A vertical guide post, 20 mm in diameter with an M6 thread in each end, has to be held off a welded bulkhead. Heights are from the floor; sideways sizes are from the post's axis.

The post stands from 30 to 157, nominally 35 mm from the bulkhead's face. Welding may put that face 2 mm out either way, and the post must still stand where its carriage wants it. The bulkhead has M5 threads at ±31, heights 54 and 116.

A 5 mm spring seat, underside at 100, is welded in by two tabs 12 wide at ±18; the spring pushes it up with 260 N on the post's axis. Towing pulls the post's foot off the bulkhead with 220 N. A flange on the carriage reaches 26 mm toward the bulkhead.

Keep between 20 and 177 high, screw heads included. A drive unit swings past 29 mm beyond the post. 300 a year.

One laser-cut strip of 5 mm S235, bent twice into a C, holds both ends of the post and needs no tool of its own. It is 78 wide and its inside is 127 high, the post's length. It leaves the brake 0.3 open, to slip over the post, and the post's screws draw it shut to the size drawn.

The position error decides the holes. Both lips have slots, 6.6 wide with 5 mm between end centres, so the post can shift 2.5 mm either way before its screws are tightened. Of 5 kN of tension in a screw, about 0.5 draws the lips shut; the other 4.5 hold 450 N at a friction of 0.1. The web's four holes are 6.6 for M5 screws, which gives a little sideways freedom too.

Two slots in the web locate the spring seat's tabs for welding. They leave 53 mm of web; 260 N at 32.5 mm bends it with 8.5 N m, about 38 MPa.

The lips end 15 mm past the post, 14 short of the drive unit. The bracket spans 25 to 162. That leaves 15 mm above it and 5 below: enough there for an M6 button head of 3.3 on a 1.6 washer, but not for a cap head of 6. Only 0.1 is left over, and the web's holes would let the bracket sink 0.8 on its M5 screws: hold its underside at 25, or a little higher, while they are tightened.

The part in OpenSCAD (millimetres):

```openscad
// Rear post bracket.

$fn = 96;

CLEAR = 6.6;  // M6
POST_OFF = 35;
POST_SLOT = 5;  // the rear post finds its place in its bracket's slots, and is tightened once the carrier has run its stroke
POST_BRACKET = 5;
POST_BRACKET_HALF = 39;
POST_BRACKET_Z = [25, 162];
POST_BRACKET_LIP = 15;
POST_BRACKET_SCREWS = [for (x = [-31, 31], z = [54, 116]) [x, z]];  // their heads lie on the post's side of the web
FORK_Z = 100;
FORK_TAB = 12;
FORK_TAB_X = 18;

low = POST_BRACKET_Z[0];
high = POST_BRACKET_Z[1];
eps = 0.01;

// One face of the bent sheet, filled up to end; both faces share their bend centres.
module bend_outline(r, end) {
    y = -POST_OFF + 2 * POST_BRACKET;
    bottom = low + 2 * POST_BRACKET;
    top = high - 2 * POST_BRACKET;
    hull() {
        for (z = [bottom, top])
            translate([y, z]) circle(r);
        translate([y, bottom - r]) square([end - y, top - bottom + 2 * r]);
    }
}

// The section of sheet, bent square at an inside radius of its thickness.
module bent() {
    difference() {
        bend_outline(2 * POST_BRACKET, POST_BRACKET_LIP);
        bend_outline(POST_BRACKET, POST_BRACKET_LIP + eps);
    }
}

difference() {
    rotate([90, 0, 90])
        linear_extrude(2 * POST_BRACKET_HALF, center = true)
            bent();

    // for the spring seat's tabs
    for (x = [-FORK_TAB_X, FORK_TAB_X])
        translate([x, -POST_OFF + POST_BRACKET / 2, FORK_Z + POST_BRACKET / 2 + 0.15])
            cube([FORK_TAB + 0.3, POST_BRACKET + 2 * eps, POST_BRACKET + 0.3], center = true);

    for (p = POST_BRACKET_SCREWS)
        translate([p[0], -POST_OFF - eps, p[1]])
            rotate([-90, 0, 0])
                cylinder(d = CLEAR, h = POST_BRACKET + 2 * eps);

    // post slots, through both lips
    translate([0, 0, low - eps])
        linear_extrude(high - low + 2 * eps)
            hull()
                for (y = [-POST_SLOT / 2, POST_SLOT / 2])
                    translate([0, y]) circle(d = CLEAR);
}
```
